Design the piece that closes a U-bolt clamp round a porcelain insulator and carries the live contacts of a fuse cutout. Two are used per cutout, 40,000 a year.

Measure from the insulator's axis at clamp height. The porcelain has a radius of 31 mm and is bare for 18 mm above and below. The M8 legs lie 36 mm to each side, threaded from 42 to 64 mm out, and each pulls 3.1 kN. The thickest stack on them, with nut and washers, needs 17.1 mm in front of your piece. A flat terminal bolts to the front with M6 screws 17 mm to each side at clamp height, and one on the centreline 3 mm higher. The longest stud reaches 12 mm behind your front face and must not touch the porcelain. The piece lives outdoors for decades.

The front face must sit more than 43 mm from the axis to keep the stud off the glaze, and less than 47 mm to leave thread for the nuts. I put it at 45 mm, with 2 mm to spare at each end.

A flat plate would bend between the legs, so the piece is a channel: 3.04 mm steel, 92 mm wide and 32 mm high, with two flanges turned back toward the insulator. Their edges are cut to the porcelain's 31 mm radius and reach round it to 23 mm from the axis, which centres the clamp. The nuts for the M6 screws fit between the flanges.

At 40,000 a year a progressive die makes it from strip, with an inside bend radius of 3.5 mm. All five holes are in the flat web: 9 mm for the legs and 6.6 mm for the screws. One pattern serves both ends of the insulator. Hot-dip zinc follows.

The model, in build123d:

```python
"""Saddle."""

from build123d import *

PLATE, PLATE_R = 3.04, 3.5
CORNER_R = 2
M6_HOLE = 6.6
M8_HOLE = 9
CORE_R = 31
BOW_R = 36
SADDLE_X, SADDLE_W, SADDLE_H, SADDLE_TIP_X, SADDLE_TIP_W = 45, 92, 32, 23, 52
ARM_T = 6.35
TENON_W, CENTRE_HOLE_Z = 20, 3
BOLT_Y = 17


def both_sides(points):
    """Half an outline, completed about the sketch's x axis."""
    return [*[(x, -y) for x, y in points], *reversed(points)]


def strip(points, thickness, *radii):
    """Section of a bent strip that lies left of the points; one inside radius for all bends, or one each."""
    points = [Vector(p) for p in points]
    lefts = [(b - a).cross(c - b).Z > 0 for a, b, c in zip(points, points[1:], points[2:])]
    with BuildSketch(mode=Mode.PRIVATE) as section:
        with BuildLine():
            FilletPolyline(points, radius=[r + thickness * left for r, left in zip(radii * len(lefts), lefts)])
            offset(amount=thickness, side=Side.LEFT)
        make_face()
    return section.sketch


for_arm = False

heel_x = SADDLE_X - PLATE - PLATE_R - CORNER_R
with BuildPart() as saddle:
    with BuildSketch(Plane.XZ):
        add(strip(both_sides([(SADDLE_TIP_X, SADDLE_H / 2), (SADDLE_X, SADDLE_H / 2)]), PLATE, PLATE_R))
    extrude(amount=SADDLE_W / 2, both=True)
    with BuildSketch() as plan:
        Polygon(both_sides([(SADDLE_TIP_X, SADDLE_TIP_W / 2), (heel_x, SADDLE_W / 2), (SADDLE_X, SADDLE_W / 2)]))
        Circle(CORE_R, mode=Mode.SUBTRACT)
        fillet(plan.vertices().filter_by(lambda v: v.X < SADDLE_X - 1 and abs(v.Y) > 1), CORNER_R)
    extrude(amount=SADDLE_H, both=True, mode=Mode.INTERSECT)
    with BuildSketch(Plane.YZ.offset(SADDLE_X)):
        with GridLocations(2 * BOW_R, 0, 2, 1):
            Circle(M8_HOLE / 2)
        if for_arm:
            RectangleRounded(TENON_W + 0.6, ARM_T + 0.4, 0.5)
        else:
            with Locations((-BOLT_Y, 0), (0, CENTRE_HOLE_Z), (BOLT_Y, 0)):
                Circle(M6_HOLE / 2)
    extrude(amount=-PLATE, mode=Mode.SUBTRACT)

result = saddle.part
```
